Each of the two tubes of a robot's arm is bolted to a joint piece by four M5 screws through its 2 mm wall. No spanner reaches inside. Design what takes the screws there; four a year.

Take the middle of the screw pattern on the tube's inner face as datum. The screws stand at ±14 mm along the tube and ±11 across, and reach 9 mm inside. The tubes are 46 mm wide inside, and 21 or 26 high. The nearer open end is 28 mm away in the upper tube and 38 in the other. The upper tube also has a 4.5 mm hole in each side wall, level with the datum along the tube and 5 mm above the inner face, to keep the piece in place while the joint is off.

At the shoulder's peak of 60 N m one screw is pulled with about 740 N. Dry surroundings.

Four loose nuts could not be held, so one block carries all four threads. It is milled from 10 mm 6061-T6 plate, which uses the 9 mm that the screws reach. That is nearly twice the thread's diameter, and plenty for 740 N in aluminium.

At 45.6 mm wide it slides into the tube with 0.2 mm on each side and cannot turn, so the threads find the holes. It is 44 mm long: 8 mm beyond the screws' axes, and 6 mm short of the upper tube's open end. It also spreads the clamping over the thin wall.

A blind M4 thread in each side, at half the thickness, meets the upper tube's side holes. The corners have a 2 mm radius.

The model, in FreeCAD:

```python
"""Nut block."""

import FreeCAD as App
import Part
from FreeCAD import Vector

PITCH = {3: 0.5, 4: 0.7, 5: 0.8, 6: 1, 8: 1.25, 12: 1.75, 35: 1}
KNUCKLE_SCREWS = [(x, z) for x in (54, 82) for z in (-11, 11)]
NUT_BLOCK_X, NUT_BLOCK_L, NUT_BLOCK_W, NUT_BLOCK_T = 68, 44, 45.6, 10
Y = Vector(0, 1, 0)


def holes(shape, points, diameter):
    """Round holes through the block."""
    for x, y in points:
        shape = shape.cut(Part.makeCylinder(diameter / 2, NUT_BLOCK_T + 2, Vector(x, y, -1)))
    return shape


def bore(shape, places, diameter, depth):
    """Flat-ended holes, from each place against its outward direction."""
    for point, way in places:
        shape = shape.cut(Part.makeCylinder(diameter / 2, depth, point, way * -1))
    return shape


def tap_drill(thread, depth):
    """Diameter and depth of the drilled hole under a blind thread."""
    return round(thread - PITCH[thread], 1), depth + 3 * PITCH[thread]


def blind_hole(shape, places, diameter, depth):
    shape = bore(shape, places, diameter, depth)
    for point, way in places:
        shape = shape.cut(Part.makeCone(diameter / 2, 0, 0.3 * diameter, point - way * depth, way * -1))
    return shape


def blind_thread(shape, places, thread, depth):
    shape = bore(shape, places, thread, depth)
    return blind_hole(shape, places, *tap_drill(thread, depth))


SIDE_THREAD = 8.5
NUT_BLOCK_HOLES = [(x - NUT_BLOCK_X, z) for x, z in KNUCKLE_SCREWS]
NUT_BLOCK_SIDE_HOLES = [(Vector(0, way * NUT_BLOCK_W / 2, NUT_BLOCK_T / 2), Y * way) for way in (-1, 1)]

block = Part.makeBox(NUT_BLOCK_L, NUT_BLOCK_W, NUT_BLOCK_T, Vector(-NUT_BLOCK_L / 2, -NUT_BLOCK_W / 2, 0))
block = block.makeFillet(2, [e for e in block.Edges if e.BoundBox.ZLength > NUT_BLOCK_T / 2])
block = holes(block, NUT_BLOCK_HOLES, 5)
block = blind_thread(block, NUT_BLOCK_SIDE_HOLES, 4, SIDE_THREAD)

result = block
Part.show(result)
```
